- Job: lead a cable from the electronics side of an exoskeleton's thigh plate through the plate, turn it up the leg and hold it there. Beyond, the cable rolls in a loop as the thigh's length is changed.
- Datum: hip axis in the plate's inner face; y up, z outboard. The plate is 7 mm thick.
- Port in the plate: a round-ended slot 10 mm wide, with end centres at x = -13, y = -254 and -240.
- M3 thread in the plate at x = -13, y = -263.
- Inboard, a hollow bar slides past: floor at z = -12, side walls at x = ±19.
- Cable: separate wires, up to 2 mm thick, 4.3 mm as a tight bundle. It already runs through the port, with plugs on its upper end.
- Load: the light pull of the rolling loop.
- Quantity: 200 a year.

The cable is already in place with its plugs on, so it can't be threaded through a closed bend. The elbow therefore has a slit of 2.2 mm along one side of its whole passage, and the wires go in one by one.

The passage turns 90 degrees on a radius of 9 mm, 4.5 times the thickest wire. It is 6.3 mm wide through the bend and narrows to 4.3 mm over the last 4.9 mm, which are straight and grip the bundle. A bend of 13.5 mm from the plate's outer face would leave only 0.4 mm for them. The cable leaves at z = -6.5, pointing up the leg and clear of the bar's floor.

The body is 9.8 mm wide in the 10 mm port and ends at z = -11.2, 0.8 mm above the passing floor. A 3 mm flange lies on the plate's outer face, overlaps the port by 2 mm all round and runs on to the single M3 screw.

As the elbow is pushed in, the wires from its mouth pass between the body and the upper end of the port. The bundle needs 4.3 mm there, and a body that filled the port would leave it 0.1 mm. The body below the flange therefore ends at y = -240.1. That leaves the bundle a gap of 5.1 mm, which the flange covers. The wires turn inboard over the mouth's edge, which is rounded to 2 mm; 2.9 mm of full grip remain against the light pull of the loop.

A curved bore with a side slit would need a complicated mould; laser sintering in PA12 makes it directly.

The model, in build123d:

```python
"""Thigh elbow."""

from build123d import *

SLIDE_PLAY = 0.2
CLEAR = {2.5: 2.9, 3: 3.4, 4: 4.5, 5: 5.5, 6: 6.6}
PLATE_T = 7
PORT_X = -13  # close to one wall of the slider, so that the rolling loop has the whole width
PORT, PORT_W, ELBOW_R, ELBOW_FLANGE, ELBOW_SCREW = ((PORT_X, -254), (PORT_X, -240)), 10, 9, 3, (PORT_X, -263)  # the cable's elbow in the plate
MOUTH_Z, MOUTH_ROUND, WIRE_GAP = -6.5, 2, 5.1  # the wires pass through this gap at the port's end while the elbow is pushed in
GROOVE_FLOOR = -12
BUNDLE = {"thigh": (4.3, 2.2), "shank": (1.8, 0.9)}  # grip on the cable below a link's board, and the slit for one wire


def level(z):
    return Plane.XY.offset(z)


def on_top(z, points):
    return [Pos(x, y, z) for x, y in points]


def outline(corners):
    """A polygon; a corner with a third number is rounded to that radius."""
    points = [c[:2] for c in corners]
    area = sum(a[0] * b[1] - a[1] * b[0] for a, b in zip(points, points[1:] + points[:1]))
    with BuildSketch() as sketch:
        Polygon(*(points if area > 0 else points[::-1]), align=None)
        for x, y, radius in (c for c in corners if len(c) == 3):
            fillet(sketch.vertices().sort_by_distance((x, y, 0))[0], radius)
    return sketch.sketch


def panel(x0, x1, y0, y1, radius=None):
    return outline([(x, y, radius) if radius else (x, y) for x, y in ((x0, y0), (x1, y0), (x1, y1), (x0, y1))])


def discs(d, points=((0, 0),), bore=0):
    with BuildSketch() as sketch:
        with Locations(*points):
            Circle(d / 2)
            if bore:
                Circle(bore / 2, mode=Mode.SUBTRACT)
    return sketch.sketch


def slot(width, *points):
    """A round-ended slot from centre to centre through the points."""
    with BuildSketch() as sketch:
        for a, b in zip(points, points[1:]):
            SlotCenterPoint(((a[0] + b[0]) / 2, (a[1] + b[1]) / 2), b, width)
    return sketch.sketch


def pad(sketch, z0, z1, plane=Plane.XY, mode=Mode.ADD):
    """Extrudes the sketch between two heights above the plane."""
    extrude(plane.offset(z0) * sketch, amount=z1 - z0, dir=plane.z_dir, mode=mode)


def pocket(sketch, z0, z1, plane=Plane.XY):
    pad(sketch, z0, z1, plane, Mode.SUBTRACT)


def turn(profile, mode=Mode.ADD):
    """Revolves a profile of (diameter, z) corners about Z; a third number chamfers that corner."""
    corners = []
    for before, (d, z, *edge), after in zip(profile[-1:] + profile[:-1], profile, profile[1:] + profile[:1]):
        here = Vector(d / 2, z)
        ends = [here + (Vector(n[0] / 2, n[1]) - here).normalized() * edge[0] for n in (before, after)] if edge else [here]
        corners += [(p.X, p.Y) for p in ends]
    return revolve(Plane.XZ * outline(corners), Axis.Z, mode=mode)


def sink(places, *steps):
    """Holes at the places, from (diameter, depth) steps."""
    tool = turn([(0, -steps[0][1]), *((d, -depth) for d, depth in steps), *([(0, -steps[-1][1])] if steps[-1][0] else [])], Mode.PRIVATE)
    with Locations(*places):
        add(tool, mode=Mode.SUBTRACT)


def drill(places, d, depth):
    sink(places, (d, 0), (d, depth))


link = "thigh"

((x, y), (_, end)), (grip, slit) = PORT, BUNDLE[link]
top, low = PLATE_T + ELBOW_FLANGE, MOUTH_Z
bend, mouth = low + ELBOW_R, end + PORT_W / 2 - WIRE_GAP
with BuildPart() as elbow:
    pad(slot(PORT_W - SLIDE_PLAY, *PORT), GROOVE_FLOOR + 0.8, PLATE_T)
    pocket(panel(x - PORT_W, x + PORT_W, mouth, end + PORT_W), GROOVE_FLOOR, PLATE_T)
    pad(slot(PORT_W + 4, *PORT), PLATE_T, top)
    pad(slot(PORT_W, PORT[0], ELBOW_SCREW), PLATE_T, top)
    for way in (discs(grip + 2, [(x, y)]), panel(x, x + PORT_W, y - slit / 2, y + slit / 2)):
        pocket(way, bend, top)
        revolve(level(bend) * way, Axis((x, y + ELBOW_R, bend), (1, 0, 0)), 90, mode=Mode.SUBTRACT)
    pocket(discs(grip, [(x, low)]), -end - PORT_W, -y - ELBOW_R, Plane.XZ)
    fillet(elbow.edges().filter_by(GeomType.CIRCLE).sort_by_distance((x, mouth, low - grip / 2))[0], MOUTH_ROUND)  # while the mouth is still a full circle
    pocket(panel(x, x + PORT_W, low - slit / 2, low + slit / 2), -end - PORT_W, -y - ELBOW_R, Plane.XZ)
    drill(on_top(top, [ELBOW_SCREW]), CLEAR[3], ELBOW_FLANGE)

result = elbow.part
```
